At the front of an underwater grabber's arm, one part carries both jaws and guides the slide that works them. The datum is the arm's front end, a tube of 37 mm outside and 34.5 mm bore with four radial M3 screws 5.5 mm behind the end. The jaws swing on 4 mm pins, 22.5 mm ahead and 13.5 mm to each side of the axis, with tongues 7 mm thick. The slide runs in a plastic bush, 12 mm outside and 15 mm long with an 18 mm flange at its rear; ahead of it moves a block 14 mm wide and 11 mm high, never less than 13 mm from the datum. Each pin loads the part with up to 900 N, of which 710 N is sideways. It works in salt water, 2,000 a year.

One piece keeps the pins square to the slide, so I turn the round parts from 6061-T6, mill the fork and anodise it.

A plug of 34.3 mm reaches 11 mm into the tube and is tapped M3 for the four screws. The 37 mm collar butts on the tube's end. The bush is pressed into a 12 mm bore from behind, its flange against a shoulder, and ends level with the fork's floor, 11 mm ahead.

The fork is 16 mm high with a 7.2 mm slot for the tongues, which leaves ears 4.4 mm thick. Each takes half the side load at 11.5 mm from the floor: 355·11.5 on a width of at least 7.7 mm is about 94 MPa. The 18 mm between the ears clears the moving block.

A step above and below flares the fork into the collar. Four blind holes of 6 mm from behind take out weight between the screws.

CAD program (CadQuery, mm):

```python
"""Claw head."""

import cadquery as cq

CLAW_D = 37
CLAW_FRONT = 380
CLAW_REAR = 15
PLUG_D = 34.3
CLAW_SCREWS = (CLAW_FRONT - 5.5, 231, 213, CLAW_REAR + 5)
STEP_D = 35.5
PIVOT_X, PIVOT_Z, PIVOT_D, PIVOT_R, FORK_FLOOR, FORK_H, FORK_GAP = 13.5, 22.5, 4, 4.5, 11, 16, 7.2
HEAD_COLLAR, HEAD_STEP, HEAD_FLARE = 2.5, (11, 27, 8), 5.3  # above and below the fork a step (width, height, front) flares out of the collar
HEAD_OUT = [(CLAW_D, PIVOT_Z + PIVOT_R), (CLAW_D, 0, 0.3), (PLUG_D, 0), (PLUG_D, -11, 0.8)]
BUSH_D = 12
BUSH_L = 15
BUSH_COLLAR = (18, 1)
BUSH_Z = FORK_FLOOR - BUSH_L + BUSH_COLLAR[1]
HEAD_IN = [(BUSH_D, PIVOT_Z + PIVOT_R), (BUSH_D, BUSH_Z, 0.4), (BUSH_COLLAR[0] + 0.3, BUSH_Z), (BUSH_COLLAR[0] + 0.3, -11, 0.6)]
HEAD_POCKETS = (13.3, 6, 10.5)  # radius, diameter and depth of four holes between its screws, which lighten it
TUBE_THREAD = 5.9


def section(outside, inside):
    """The half section of a turned piece, on the XZ plane."""
    rows = [*outside, *inside[::-1]][::-1]
    points = [(d / 2, z) for d, z, *_ in rows]
    half = cq.Sketch().polygon([*points, points[0]])
    for d, z, edge in (row for row in rows if len(row) > 2):
        half = half.reset().vertices(cq.selectors.NearestToPointSelector((d / 2, z, 0))).chamfer(edge)
    return half.reset()


def fork_gap():
    """What is milled away between and round the ears, seen from above."""
    inner, front = PIVOT_X - PIVOT_R, PIVOT_Z + PIVOT_R
    middle = (
        cq.Workplane("XZ", origin=(0, 0, FORK_FLOOR))
        .center(0, 20)
        .rect(2 * inner, 40)
        .extrude(FORK_H, both=True)
        .edges("|Y")
        .fillet(2.6)
    )
    ear_x = (inner + CLAW_D / 2) / 2
    ears = (
        cq.Workplane("XZ", origin=(0, 0, PIVOT_Z))
        .pushPoints([(-ear_x, 0), (ear_x, 0)])
        .slot2D(CLAW_D / 2 - inner, 2 * PIVOT_R)
        .extrude(FORK_H + 1, both=True)
    )
    around = (
        cq.Workplane("XZ", origin=(0, 0, PIVOT_Z))
        .center(0, front / 2)
        .rect(CLAW_D + 10, front)
        .extrude(FORK_H, both=True)
        .cut(ears)
    )
    return middle.union(around)


def head_steps():
    """Seen from ahead: the fork's plate, and the step above and below it."""
    plane = cq.Workplane("XY", origin=(0, 0, HEAD_COLLAR))
    step = plane.rect(*HEAD_STEP[:2]).extrude(CLAW_D)
    return (
        plane.rect(CLAW_D + 2, FORK_H)
        .extrude(CLAW_D)
        .union(step)
        .edges("|Z")
        .filter(lambda e: abs(e.Center().x) < CLAW_D / 2 and abs(e.Center().y) < FORK_H / 2 + 0.1)
        .fillet(HEAD_FLARE)
    )


head = cq.Workplane("XZ").placeSketch(section(HEAD_OUT, HEAD_IN)).revolve(360, (0, 0, 0), (0, 1, 0))

head = head.cut(cq.Workplane("XY", origin=(0, 0, HEAD_COLLAR)).circle(CLAW_D).extrude(CLAW_D).cut(head_steps()))
side_y = (FORK_H + CLAW_D) / 2
head = head.cut(
    cq.Workplane("XY", origin=(0, 0, HEAD_STEP[2]))
    .pushPoints([(0, -side_y), (0, side_y)])
    .rect(CLAW_D, CLAW_D)
    .extrude(CLAW_D)
)
head = head.cut(cq.Workplane("XY", origin=(0, 0, FORK_FLOOR)).rect(2 * CLAW_D, FORK_GAP).extrude(CLAW_D))
head = head.cut(fork_gap())
head = head.cut(
    cq.Workplane("XZ", origin=(0, 0, PIVOT_Z))
    .pushPoints([(-PIVOT_X, 0), (PIVOT_X, 0)])
    .circle(PIVOT_D / 2)
    .extrude(CLAW_D / 2, both=True)
)

screw = (
    cq.Workplane("YZ", origin=(STEP_D / 2 - TUBE_THREAD, 0, CLAW_SCREWS[0] - CLAW_FRONT))
    .circle(3 / 2)  # M3
    .extrude(TUBE_THREAD)
)
for angle in range(0, 360, 90):
    head = head.cut(screw.rotate((0, 0, 0), (0, 0, 1), angle))

head = head.cut(
    cq.Workplane("XY", origin=(0, 0, HEAD_OUT[-1][1]))
    .polarArray(HEAD_POCKETS[0], 45, 360, 4)
    .circle(HEAD_POCKETS[1] / 2)
    .extrude(HEAD_POCKETS[2])
)

result = head
```
